Each eye of a guide robot is a round display behind a flat clear window, set in a black face plate. This part frames the eye.

- It sits in a round groove in the face plate, from 102.6 to 114.4 mm in diameter and 0.6 mm deep, and is bonded there.
- The window's surface lies 2.5 mm behind the face plate's front. When the head is laid on its face for repair, the frame must touch first.
- The two eyes are 130 mm apart between centres, and the frames must not meet.
- Visitors touch it and cleaners wipe over it, so no sharp edges.
- It is seen from close by, in white against black.
- Yearly need: 600.

A white frame on a black plate is simplest as a separate ring, moulded in white ABS; painting it on the plate would need masking and would wear under daily wiping.

The ring is 103 mm inside and 114 mm outside, which leaves 0.2 mm of play on each side in its groove. The two rings then stand 16 mm apart.

It is 4.4 mm high. With 0.6 mm in the groove, it stands 3.8 mm proud of the plate and 6.3 mm ahead of the window, so a head laid on its face rests on the rings.

Both front edges are rounded with 2.2 mm, half the height. A narrow flat, 1.1 mm wide, remains on the crest, and a cloth finds no corner to catch. The back is flat for the adhesive and needs no pins, since the groove centres it. The ring's straight sides are only 2.2 mm high.

CAD program (CadQuery, mm):

```python
"""Eye ring."""

import cadquery as cq

RING_R0 = 51.5
RING_R1 = 57
RING_T = 4.4


ring = (
    cq.Workplane("XY")
    .circle(RING_R1)
    .circle(RING_R0)
    .extrude(RING_T)
    .faces(">Z")
    .edges()
    .fillet(2.2)
)

result = ring
```
